On each drive wheel of a delivery robot, ball bearings of 47 mm outside diameter sit in an aluminium housing, the outer one flush with its face. Something must keep them in when the wheel is pushed sideways with up to 400 N, touching the outer ring only. The face is 76 mm high and has four M4 threads on a 60 mm circle about the bearing. A 31 mm axle neck passes through, and a 70 mm flange turns with it, 8 mm off the face. The wheel runs over mopped floors. Two per robot make 400 a year.

Only 8 mm separates the housing from the turning flange, so the bearings are held by a flat ring under low screw heads. At 3 mm thick, with button heads of 2.2 mm, it leaves 2.8 mm of air.

The hole is 42 mm, which covers the outer ring by 2.5 mm all round and stays 5.5 mm clear of the axle's neck. The outside is 72 mm, so the ring lies within the housing's face. The load is small: 400 N over the shear area at the bearing's edge, π x 47 x 3 mm, is 0.9 MPa. Bending counts for more. Each screw takes 100 N at 6.5 mm from the bearing's edge, or 650 N mm; on a strip only as wide as the screw's head, 7.6 x 3 mm, that is 57 MPa, a quarter of mild steel's yield of 235 MPa. Mild steel is ample. The ring is laser cut with four 4.5 mm holes and zinc plated against damp.

The part in OpenSCAD (millimetres):

```openscad
// Bearing cover.

$fn = 96;

BEARING = [25, 47, 12];
COVER_D = 72;
COVER_T = 3;
COVER_PCD = 60;
CLEAR_M4 = 4.5;
eps = 0.01;

module holes(places, d) {
    for (p = places)
        translate(p) circle(d = d);
}

COVER_POINTS = [for (a = [0, 90, 180, 270]) COVER_PCD / 2 * [cos(a), sin(a)]];

module cover() {
    difference() {
        cylinder(d = COVER_D, h = COVER_T);
        translate([0, 0, -eps])
            linear_extrude(COVER_T + 2 * eps) {
                circle(BEARING[1] / 2 - 2.5);
                holes(COVER_POINTS, CLEAR_M4);
            }
    }
}

cover();
```
